The underside of a shielded network jack needs a hinged cover that pushes a wire cap home with 100 N, locks to the cover above and anchors the cable's braid under a 2.5 mm cable tie. Taking the middle of the jack's face as datum, its hinge pins, 1.2 mm thick, lie 12.5 mm back and 7.5 mm down, ending 7.3 mm either side of the middle, in a frame that narrows from 14.5 to 13 mm at a step 10.8 mm back; the cap's edge, 7.6 mm down and rounded to a radius of 1.5 mm, moves 2.1 mm forward to 26.5 mm back over the last 19 degrees. From 18.2 mm back the frame goes on only as two side tabs, which stop the closed cover; their lower edges rise from 3.5 mm down there to 2.4 mm down at 24.4 mm back. Two springy tongues 0.65 mm thick come down from above outside 6.6 mm either side, leaning out to 6.73 mm at the lock, between 27.6 and 30.5 mm back, to 8.2 mm below the middle, each with a window whose lower edge is 6.8 mm down; they may bend 0.3 mm and must be releasable with a screwdriver. Cable is 6 to 8 mm thick, total depth 40 mm at most, volume 500,000 a year.

The braid must be clamped on metal that also carries the closing force, so cover and collar are one nickel-plated zinc casting. Its channel has a 0.7 mm roof, hinge eyes of 1.5 mm radius and two curved cams for the cap.

The flanks step in to 6.6 mm where the tongues lie. On each stands a half-cone barb, 0.45 mm high, with its flat side 6.8 mm down to catch the window's edge. The cone is a ramp wherever the tongue comes from, so either cover may close first. Bevels at the seam and the rear lead the tongues on, and a notch beneath each tip admits a screwdriver. Nothing stops it from prising too far.

The half-round collar has an 8.2 mm bore for the thickest cable and a 0.7 mm wall. It runs to 36 mm back, with 4.3 mm of plain length for the tie and an end bead 0.4 mm high that keeps the tie on.

The model, in FreeCAD:

```python
"""Lower shell. Built upside down, with its roof upward: z is the depth below the middle of the jack's face."""

from math import atan2, cos, radians, sin, tan

import FreeCAD as App
import Part
from FreeCAD import Vector

DRAFT, CORE_DRAFT = 0.5, 1
CORE_SLOPE = tan(radians(CORE_DRAFT))
FIT = 0.1
GAP = 0.25
EDGE_R = 0.25
ROOT_R = 0.3
LEAD_IN = 0.25
SINK = 0.3  # how far a feature reaches into the wall that it stands on
STEP_Y = 10.8
TUBE_END_Y, TAB_END_Y, TAB_H = 18.2, 24.4, (7, 4.8)
EYE_R = 1.5  # of the shells' arms, which open until they lie against the step
PIVOT_Y, PIVOT_Z = STEP_Y + EYE_R + 2 * FIT, 7.5
HINGE_D = 1.2
SHELL_W = 14.5
SHELL_Z = PIVOT_Z + EYE_R
SHELL_END_Y = 30.5
SIDE_T = 0.65
ROOF_T = 0.7
INNER_X, CEILING_Z = SHELL_W / 2 - SIDE_T, SHELL_Z - ROOF_T
LOWER_ROOF_Y, EYE_ARC, SEAM_Y = 17.8, 144, 20.5
LOWER_LAP_Y = 24.6
LAP_X = 5.9
HEEL_X = 5.75
HEEL_Y = (22, 23.5)
CAM_X, CAM_Y, CAM_Z = (4.2, 6.2), (25.7, 27.4), 2  # y at the roof and where the curve ends: an even torque over 19 degrees
CABLE_D, COLLAR_D, BEAD_D, BEAD_L, LENGTH = 8.2, 9.6, 10.4, 0.9, 36  # for cable of 6 to 8
TONGUE_Y = 27.6
TONGUE_BEVEL = 0.7
LOCK_Y = 29.05
LOCK_DEPTH = 6.8
HEEL_GAP = 0.1
BARB_R, BARB_H, PRY_X, PRY_DEPTH = (0.8, 0.3), 0.45, 6, 7.3


def block(x, y, z):
    """A box between pairs of coordinates."""
    return Part.makeBox(x[1] - x[0], y[1] - y[0], z[1] - z[0], Vector(x[0], y[0], z[0]))


def drafted(x, y, top, draft):
    """A block from the seam to its top, where it has the given size. Its walls lean out towards the seam by the draft."""
    flare = top * tan(radians(draft))
    wedge = Part.makeWedge(
        x[0] - flare, 0, -y[1] - flare, -y[1], x[0],
        x[1] + flare, top, -y[0] + flare, -y[0], x[1],
    )
    return wedge.rotated(Vector(0, 0, 0), Vector(1, 0, 0), 90)


def flared(width, y, top):
    """A block from the seam to its top, where it has the given size. Its walls lean out towards the seam."""
    return drafted((-width / 2, width / 2), y, top, DRAFT)


def rib(x, y):
    """A block from the ceiling to the seam. Its walls lean in towards the seam."""
    return drafted(x, y, CEILING_Z, -DRAFT)


def round_top(solid, radius, rear=True):
    """Fillet the top's side edges and, unless told otherwise, its rear edge."""
    top = max(solid.Faces, key=lambda face: face.CenterOfMass.z)
    edges = sorted(top.Edges, key=lambda edge: edge.CenterOfMass.y)  # front, two sides, rear
    return solid.makeFillet(radius, edges[1:] if rear else edges[1:3])


def polygon(points):
    """A flat face with the given corners."""
    return Part.Face(Part.makePolygon(points + points[:1]))


def side_profile(arc, corners):
    """A side view, extruded from the middle plane. It follows an arc through three points, then the corners."""
    lines = Part.makePolygon([arc[-1]] + corners + [arc[0]])
    outline = Part.Wire([Part.Arc(*arc).toShape()] + lines.Edges)
    return Part.Face(outline).extrude(Vector(SHELL_W, 0, 0))


def shell_room(lap_y):
    """The hollow of a shell, open at the front. Its sides step in at lap_y, to leave room for the tongues outside them."""
    front = round_top(flared(2 * INNER_X, (0, lap_y), CEILING_Z), ROOT_R, rear=False)
    rear = round_top(flared(2 * LAP_X, (0, SHELL_END_Y - ROOF_T), CEILING_Z), ROOT_R)
    return front.fuse(rear)


# half of a channel with two eyes
eye_end = radians(90 + EYE_ARC)
side_view = side_profile(
    [
        Vector(0, PIVOT_Y, SHELL_Z),
        Vector(0, PIVOT_Y - EYE_R, PIVOT_Z),
        Vector(0, PIVOT_Y + EYE_R * cos(eye_end), PIVOT_Z + EYE_R * sin(eye_end)),
    ],
    [Vector(0, SEAM_Y, 0), Vector(0, LENGTH, 0), Vector(0, LENGTH, SHELL_Z)],
)
hinge = Part.makeCylinder(HINGE_D / 2, SHELL_W, Vector(0, PIVOT_Y, PIVOT_Z), Vector(1, 0, 0))
shell = (
    round_top(flared(SHELL_W, (0, SHELL_END_Y), SHELL_Z), EDGE_R)
    .common(side_view.cut(hinge))
    .cut(shell_room(LOWER_LAP_Y))
    .cut(block((-INNER_X, INNER_X), (0, LOWER_ROOF_Y), (0, SHELL_Z)))  # no roof between the arms
)

# heels that land on the frame's tabs just after the lock clicks, and cams that drive the cap home
heel = rib((HEEL_X, INNER_X + SINK), HEEL_Y).common(
    polygon([
        Vector(0, TUBE_END_Y, TAB_H[0] / 2 + HEEL_GAP),
        Vector(0, TAB_END_Y, TAB_H[1] / 2 + HEEL_GAP),
        Vector(0, TAB_END_Y, CEILING_Z),
        Vector(0, TUBE_END_Y, CEILING_Z),
    ]).extrude(Vector(SHELL_W, 0, 0))
)
# the cam's curve starts along the drafted line below it
run, rise = CAM_Y[1] - CAM_Y[0], CEILING_Z - CAM_Z
bulge = tan((atan2(run, rise) - radians(CORE_DRAFT)) / 2)
cam = rib(CAM_X, (CAM_Y[0] - SINK, SHELL_END_Y - SINK)).common(
    side_profile(
        [
            Vector(0, CAM_Y[1], CAM_Z),
            Vector(0, (sum(CAM_Y) + rise * bulge) / 2, (CAM_Z + CEILING_Z + run * bulge) / 2),
            Vector(0, CAM_Y[0], CEILING_Z),
        ],
        [
            Vector(0, LENGTH, CEILING_Z),
            Vector(0, LENGTH, 0),
            Vector(0, CAM_Y[1] + CAM_Z * CORE_SLOPE, 0),
        ],
    )
)
cable = Part.makeCylinder(CABLE_D / 2, 4 * ROOF_T, Vector(0, SHELL_END_Y - 2 * ROOF_T, 0), Vector(0, 1, 0))
shell = shell.fuse(heel).fuse(cam).cut(cable)

lap_y, lead_x, rear_y = LOWER_LAP_Y + ROOF_T, INNER_X - LEAD_IN, SHELL_END_Y + FIT

# recess for the tongue, whichever shell shuts first
recess = polygon([
    Vector(INNER_X, lap_y, TONGUE_BEVEL),
    Vector(INNER_X, lap_y, 0),
    Vector(INNER_X, LENGTH, 0),
    Vector(INNER_X, LENGTH, SHELL_Z),
    Vector(INNER_X, TONGUE_Y - GAP, SHELL_Z),
]).extrude(Vector(2 * SIDE_T, 0, 0))
# its lead-ins at the seam and at the rear
seam_lead = polygon([
    Vector(lead_x, lap_y, 0),
    Vector(INNER_X, lap_y, 0),
    Vector(INNER_X, lap_y, TONGUE_BEVEL),
]).extrude(Vector(0, LENGTH - lap_y, 0))
rear_lead = polygon([
    Vector(lead_x, rear_y, 0),
    Vector(INNER_X, rear_y - TONGUE_BEVEL, 0),
    Vector(INNER_X, rear_y, 0),
]).extrude(Vector(0, 0, SHELL_Z))
# notch for a screwdriver under the tongue's tip
notch = block((PRY_X, SHELL_W), (TONGUE_Y, LENGTH), (PRY_DEPTH, SHELL_Z))
# barb: half a cone, a ramp from wherever the tongue comes
barb = polygon([
    Vector(INNER_X, LOCK_Y, LOCK_DEPTH),
    Vector(INNER_X, LOCK_Y - BARB_R[0], LOCK_DEPTH),
    Vector(INNER_X + BARB_H, LOCK_Y - BARB_R[1], LOCK_DEPTH),
    Vector(INNER_X + BARB_H, LOCK_Y, LOCK_DEPTH),
]).revolve(Vector(INNER_X, LOCK_Y, LOCK_DEPTH), Vector(1, 0, 0), 180)
shell = shell.cut(recess).cut(seam_lead).cut(rear_lead).cut(notch).fuse(barb)
shell = shell.fuse(shell.mirror(Vector(0, 0, 0), Vector(1, 0, 0))).removeSplitter()

# collar for the braid, with a bead that keeps the tie on
collar = polygon([
    Vector(CABLE_D / 2, SHELL_END_Y, 0),
    Vector(COLLAR_D / 2 + ROOT_R, SHELL_END_Y, 0),
    Vector(COLLAR_D / 2, SHELL_END_Y + ROOT_R, 0),
    Vector(COLLAR_D / 2, LENGTH - BEAD_L, 0),
    Vector(BEAD_D / 2, LENGTH - BEAD_L, 0),
    Vector(BEAD_D / 2, LENGTH, 0),
    Vector(CABLE_D / 2, LENGTH, 0),
]).revolve(Vector(0, 0, 0), Vector(0, -1, 0), 180)

result = shell.fuse(collar).removeSplitter()
Part.show(result)
```
